A clamp meter's fixed jaw encloses half of a steel core. This is the jaw's front half; a back half meets it at z 0. x is negative away from the trigger, y runs up from the meter's foot.
- Core: 10.5 mm thick, at x −17 to −23.6, with a tip face at x 0.75, y 199.5 to 205.7. Below, its leg leaves the jaw at x −17.1, y 135.2 to 140. It must float by 0.25 mm. A jacketed coil on the leg fills x −16.7 to 16.3, y 129 to 146.2.
- A foam pad, 14×8×1.5 mm at y 160.5, pushes the lined core inward with 12 N.
- Case: 4 mm pin at (−17.1, 123.5), 3.1 mm hole at (−21, 153), both beyond a face at z −8.2.
- The moving jaw's tip starts at x 0.25 and is hollow to x 1.75.
- Keep the cable's window clear: x −14.3 inward.
- The core may be live at 600 V.
- 1 m falls; 100,000 yearly.

The core must be shut in for good, yet free to shift. That asks for two hollow halves welded together, and ABS V0 moulds and welds ultrasonically.

- The walls are 1.6 mm. The core is guided at the tip and where its leg leaves, in windows with 0.32 mm of play at the seam. The leg's window is open above, up to y 146.8, so it guides from below, in z and, by the end of the wall above that opening, inward. The windows' 0.7° draft takes 0.06 mm by the core's far edges: 0.25 mm at the seam would leave only 0.19 mm there, and 0.32 mm leaves 0.26 mm. In z the windows go 5.5 mm deep, which leaves 0.25 mm; 5.45 mm would leave 0.2 mm. The back half's designer is asked for windows of the same sizes. A liner 0.8 mm thick all round would still stop the core after 0.2 mm, on the back half's ribs and on the inner wall. So the liner's designer is asked for a floor and an inner side 0.65 mm thick; with ribs and wall as they are, that leaves 0.35 mm.
- A step 0.6 mm high along the wall locates the back half. On the outer side it runs down to the hub on the pin, so the weld closes that way to the core too.
- A collar 0.83 mm thick stands 1.5 mm out from the tip and enters the moving jaw. The core's face lies 0.5 mm behind its edge, out of a flat conductor's reach.
- The wall behind the pad rises 4.2 mm past the seam. The whole pad bears on this half, and the back half does not drag it along. Its 0.5° draft runs one way, from the floor up, and it is 1 mm thick at the seam. If it narrowed from the seam toward the floor, it would catch the mould by 0.07 mm.
- The jaw hangs on the pin, and a 3 mm stub 30 mm away keeps it from turning.

The part in build123d (millimetres):

```python
"""Fixed jaw front."""

from functools import cache
from build123d import *

FACE = 15
GUARD_W = 8.5
RIB = 1.5
JAW_OUT, JAW_IN, JAW_H, BASE_H, STEP_Y = 27.4, 14.3, 10, 8, 159.5
ARCH_Y, ARCH = 166.3, [(54, 41), (18.5, 49)]  # radius and angle of the outer arcs
WINDOW_Y, WINDOW_TOP = 168, (3.4, 196.8)
TIP_GAP, JAW_EDGE, MARK_AT, MARK = 0.5, 1.5, (21.2, 169.3), (6, 0.8)
HORN_AT, HORN_L, HORN_ANGLE = (28, 145.2), 15.4, 12  # carries the guard on across the trigger's slot
KNEE, CROOK_X, CROOK_Y = ((21.6, 133), (JAW_OUT, 146)), 17.1, 146.8  # where the jaw turns in, and steps round the coil
TRIGGER = [(28.4, 143), (35.8, 124.6), (45.6, 110)]  # the finger's face
TRIGGER_FOOT = [(35.8, 103.7), (19.5, 100.2)]
TRIGGER_RIBS, TRIGGER_RIB_D = [0.32 + 0.16 * i for i in range(4)], 2.2  # along that face
JAW_WALL, JAW_PLAY, CORE_PLAY, TIP_WALL = 1.6, 0.2, 0.32, 3
WELD_STEP, WELD_H, RIDGE, MELT = 0.95, 0.6, (0.5, 0.3), 0.13  # the halves' step, the foot and height of the ridge, and the play that it fills
COLLAR_T, COLLAR_X = 0.83, 1.25  # the fixed tip's collar enters the moving tip, and both core faces lie 0.5 behind plastic
PIVOT = (21, 131)
ANCHOR = (-CROOK_X, 123.5)
PIN_D = 4
HUB_R = 3.5
DOWEL_AT = (-21, 153)
DOWEL = (3, 1.2)
SPRING_Y = 109.5
SPRING_X = 3
SPRING_L = 24
SPRING_D = 8
BARRIER_T, BARRIER_YS, BARRIER_H = 1.2, (134.5, 144), 2.5  # ribs that lengthen the way from live metal to the hand
POCKET_Y = 99.3
STOP_ARM = 15
TIE_Y = 125.6
CORE_OUT, CORE_IN, CORE_TOP, STACK = 3.8, 2.7, 2.4, 10.5  # depth under the jaw's outer side, inner side and crown
LEG_Y, LEG_H, HEEL_X, TIP_X = 137.6, 4.8, 16.7, 0.75
CORE_KNEE = (20.2, LEG_Y - LEG_H / 2), (JAW_OUT - CORE_OUT, 143.5)
SET_BACK_X, SET_BACK_Y = 18.3, 149  # above its heel the moving core steps back behind the jaw's wall
LINER = 0.8  # its outer side; the floor and the inner side are asked for at 0.65, which would leave 0.35 to the ribs and the wall
LINER_RIBS = (164, 184)
PAD, PAD_Y, PAD_WALL = (14, 8, 1.5), 160.5, 1


def block(outline, z0, z1, taper=1, edge=0):
    """The outline at z0, narrowing by its draft toward z1, where its edge may be rounded."""
    start = Plane((0, 0, z0), z_dir=(0, 0, z1 - z0))
    with BuildPart() as solid:
        for face in outline.faces():
            prism = extrude(Pos(Z=z0) * face, abs(z1 - z0), dir=start.z_dir, mode=Mode.PRIVATE).solid()
            add(prism.draft([f for f in prism.faces() if abs(f.normal_at().Z) < 0.5], start, taper) if taper else prism)
        if edge:
            fillet(solid.edges().filter_by_position(Axis.Z, z1 - 0.01, z1 + 0.01), edge)
    return solid.part


def discs(d, *places):
    with BuildSketch() as sketch, Locations(*places):
        Circle(d / 2)
    return sketch.sketch


def slabs(w, h, *places, r=0):
    with BuildSketch() as sketch, Locations(*places):
        RectangleRounded(w, h, r) if r else Rectangle(w, h)
    return sketch.sketch


def area(x0, x1, y0, y1):
    return slabs(x1 - x0, y1 - y0, ((x0 + x1) / 2, (y0 + y1) / 2))


def band(y0=0, y1=220):
    return area(-50, 50, y0, y1)


def grown(outline, by):
    """The outline moved out by so much, in lines and true arcs."""
    if not by:
        return outline
    wire = outline.face().outer_wire().offset_2d(by, kind=Kind.INTERSECTION)
    edges = [e if e.geom_type in (GeomType.LINE, GeomType.CIRCLE) else Edge.make_three_point_arc(e @ 0, e @ 0.5, e @ 1) for e in wire.edges()]
    with BuildSketch() as sketch:
        make_face(edges)
    return sketch.sketch


def corners(sketch, *points):
    return [sketch.vertices().sort_by_distance((*p, 0))[0] for p in points]


@cache
def arch(knee, out=0, top=0):
    """The right half of the jaws' outline, so far under their side and their crown."""
    start = (JAW_OUT - out, ARCH_Y + out - top)
    with BuildSketch() as outside:
        with BuildLine():
            Polyline((-20, knee[0][1]), *knee, start)
            side = JernArc(start, (0, 1), ARCH[0][0] - out, ARCH[0][1])
            crown = JernArc(side @ 1, side % 1, ARCH[1][0] - out, ARCH[1][1])
            Polyline(crown @ 1, (-20, (crown @ 1).Y), (-20, knee[0][1]))
        make_face()
    return outside.sketch


@cache
def window():
    with BuildSketch() as inside:
        with BuildLine():
            Polyline(WINDOW_TOP, (-25, WINDOW_TOP[1]), (-25, LEG_Y + LEG_H / 2 + CORE_IN), (JAW_IN, LEG_Y + LEG_H / 2 + CORE_IN), (JAW_IN, WINDOW_Y))
            TangentArc((JAW_IN, WINDOW_Y), WINDOW_TOP, tangent=(0, 1))
        make_face()
        fillet(corners(inside, WINDOW_TOP), 2.5)
    return inside.sketch


@cache
def limb():
    """The right jaw from tip to heel."""
    return arch(KNEE) - window() - area(-30, TIP_GAP / 2, 120, 220) - area(-30, CROOK_X, 120, CROOK_Y)


@cache
def core_half(by=0):
    """The right half of the core's ring, grown by so much."""
    return grown(arch(CORE_KNEE, CORE_OUT, CORE_TOP), by) - grown(window(), CORE_IN - by)


def core_outline(moving, stock=0):
    """The fixed core carries the straight leg; both are ground at tip and heel."""
    if moving:
        knee, recess = area(HEEL_X, JAW_OUT - CORE_OUT, LEG_Y - LEG_H / 2, SET_BACK_Y), area(0, SET_BACK_X, LEG_Y + LEG_H / 2, SET_BACK_Y)
        return core_half() + knee - recess - area(-30, TIP_X - stock, 120, 220) - area(-30, HEEL_X - stock, 120, WINDOW_Y)
    return core_half().mirror(Plane.YZ) - area(HEEL_X + stock, 30, 120, 220) - area(TIP_X + stock, 30, WINDOW_Y, 220)


def round_tip(x0, x1, by, below=0, taper=0.7):
    """A half of the core's section at the tip, grown by so much."""
    top = arch(KNEE).bounding_box().max.Y - CORE_TOP
    return block(area(x0, x1, WINDOW_TOP[1] + CORE_IN - by - below, top + by), 0, STACK / 2 + by, taper)


@cache
def trigger_face():
    return Edge.make_three_point_arc(*TRIGGER)


@cache
def jaw_outline(moving):
    with BuildSketch() as jaw:
        if moving:
            with BuildLine():
                add(trigger_face())
                ThreePointArc(TRIGGER[2], *TRIGGER_FOOT)
                Polyline(TRIGGER_FOOT[1], (TRIGGER_FOOT[1][0], 125), (CROOK_X, PIVOT[1] - 1), (CROOK_X, 143), TRIGGER[0])
            make_face()
            fillet(corners(jaw, TRIGGER[2]), 2.5)
            with Locations(HORN_AT):
                SlotOverall(HORN_L, GUARD_W - 0.5, rotation=HORN_ANGLE)
            add(limb())
            fillet(corners(jaw, (JAW_OUT, 149), (29, 141.3), (TRIGGER_FOOT[1][0], 125)), 0.6)
        else:
            with BuildLine():  # a tail runs past the coil to the pin
                eye = CenterArc(ANCHOR, KNEE[0][0] - CROOK_X, 180, 270)
                Polyline(eye @ 1, (-CROOK_X, KNEE[0][1]), (-KNEE[0][0], KNEE[0][1]), eye @ 0)
            make_face()
            add(limb().mirror(Plane.YZ))
    return jaw.sketch


def seat_outline(long=2):
    half = SPRING_D / 2 + 0.3
    return area(-RIB, long, -half - RIB, half + RIB) - area(0, long + 1, -half, half)


def spring_seat(floor, long=2):
    """A pocket for the return spring's end at the origin, open toward +x."""
    return block(seat_outline(long), floor, 0, 0.5) + block(area(-1, 2, -0.6, 0.6), floor, SPRING_D / 2 + 0.3, 0)


@cache
def jaw_half(moving):
    outline, way, pin = jaw_outline(moving), 1 if moving else -1, PIVOT if moving else ANCHOR
    upper, low = limb() if moving else limb().mirror(Plane.YZ), block(band(y1=STEP_Y), -1, FACE, 0)
    tip = area(-TIP_WALL, TIP_WALL, WINDOW_Y, 220)
    with BuildPart() as jaw:
        add(block(outline & band(y1=STEP_Y + 5), 0, BASE_H, edge=JAW_EDGE) & low)
        add(block(upper - band(y1=STEP_Y - 5), 0, JAW_H, edge=JAW_EDGE) - low)
        add(block(slabs(*MARK, (way * MARK_AT[0], MARK_AT[1]), r=0.35), JAW_H, JAW_H + 0.3, 0))  # the conductor's centre
        if moving:
            add(block(discs(TRIGGER_RIB_D, *[trigger_face() @ t - Vector(0.3, 0.2) for t in TRIGGER_RIBS]), 0, BASE_H - 1.4, edge=0.8))
            add(block(area(CROOK_X + 0.2, CROOK_X + 0.2 + BARRIER_T, *BARRIER_YS), BASE_H - JAW_EDGE, BASE_H + BARRIER_H, 0.5))  # between the core and the trigger's slot
        else:
            add(round_tip(-1, COLLAR_X, CORE_PLAY + COLLAR_T))
            add(block(discs(DOWEL[0], DOWEL_AT), BASE_H, BASE_H + DOWEL[1], 0, 0.3))
        add(block(grown(outline, -JAW_WALL) & band(y1=STEP_Y + 5), 0, BASE_H - JAW_WALL, edge=0.7 if moving else 0.45) & Pos(Y=JAW_WALL) * low, mode=Mode.SUBTRACT)
        add(block(grown(upper, -JAW_WALL) - band(y1=STEP_Y - 5) - tip, 0, JAW_H - JAW_WALL, edge=JAW_WALL / 2) - Pos(Y=JAW_WALL) * low, mode=Mode.SUBTRACT)
        for y in LINER_RIBS:  # ribs, hub and seats
            add(block(band(y - 0.6, y + 0.6) & grown(upper, -1), JAW_H - JAW_WALL, STACK / 2 + LINER + JAW_PLAY, 0.5))
        add(block(discs(2 * HUB_R, pin), BASE_H - JAW_WALL, 0))
        add(block(discs(PIN_D + (0.3 if moving else 0.2), pin), 0, BASE_H, 0.6), mode=Mode.SUBTRACT)
        add(block(grown(core_outline(moving, 1), CORE_PLAY), 0, STACK / 2 + 0.25, 0.7), mode=Mode.SUBTRACT)  # windows in which the core floats by 0.25, at their narrow end too
        if moving:
            add(round_tip(-1, COLLAR_X + TIP_GAP, CORE_PLAY + COLLAR_T + 0.25, 0.3), mode=Mode.SUBTRACT)  # the tip rises as it opens
            add(block(area(18, 23, 102.5, SPRING_Y + 5), 0, SPRING_D / 2 + 0.8), mode=Mode.SUBTRACT)
            add(spring_seat(BASE_H - JAW_WALL).moved(Location((SPRING_X + SPRING_L, SPRING_Y), 180)))
            add(block(area(TRIGGER_FOOT[1][0] + 1, SPRING_X + SPRING_L + 1, PIVOT[1] - STOP_ARM - 1, PIVOT[1] - STOP_ARM + 0.2), BASE_H - JAW_WALL, 0, 0.5))  # backs the wall at the open stop
            add(block((band(TIE_Y - 0.6, TIE_Y + 0.6) + area(0, PIVOT[0] + 1, TIE_Y, PIVOT[1] - HUB_R + 0.8)) & grown(outline, -1), BASE_H - JAW_WALL, 0, 0.5))  # ties the hub to the finger's face
    return jaw.part


moving = False
back = False

outline, way = jaw_outline(moving), 1 if moving else -1
wall = lambda a, b: grown(outline, -a) - grown(outline, -b)
side = lambda play: area(24 - play, 50, POCKET_Y, 160) if moving else area(-50, play - 19.5, ANCHOR[1] + HUB_R - play, 160)
seam = lambda play: band(CROOK_Y + 2 - play) + side(play) - area(play - TIP_WALL - 0.5, TIP_WALL + 0.5 - play, 190, 220)
pad_wall = lambda play: slabs(PAD_WALL + 2 * play, PAD[0] + 2 * play, (way * (JAW_OUT - WELD_STEP - 0.08 - PAD_WALL / 2), PAD_Y))
with BuildPart() as jaw:
    if back:
        add(jaw_half(moving))
        add(block(wall(WELD_STEP, JAW_WALL + 0.2) & seam(0.2), 0, WELD_H + MELT), mode=Mode.SUBTRACT)
        add(block(wall(JAW_WALL - RIDGE[0], JAW_WALL) & seam(0), WELD_H + MELT, WELD_H + MELT - RIDGE[1], 35))
        add(block(pad_wall(0.06), 0, PAD[1] / 2 + 0.4, 0.5), mode=Mode.SUBTRACT)
    else:
        add(jaw_half(moving).mirror(Plane.XY))
        add(block(wall(WELD_STEP + 0.05, JAW_WALL) & seam(0), 0, WELD_H))
        # it holds the pad clear of the second half, and narrows from the floor to PAD_WALL at the seam
        add(block(pad_wall(0.075), JAW_WALL - JAW_H - 0.2, PAD[1] / 2 + 0.2, 0.5) - block(band(y1=STEP_Y + 1), JAW_WALL - BASE_H - 0.2, -JAW_H, 0))

result = jaw.part
```
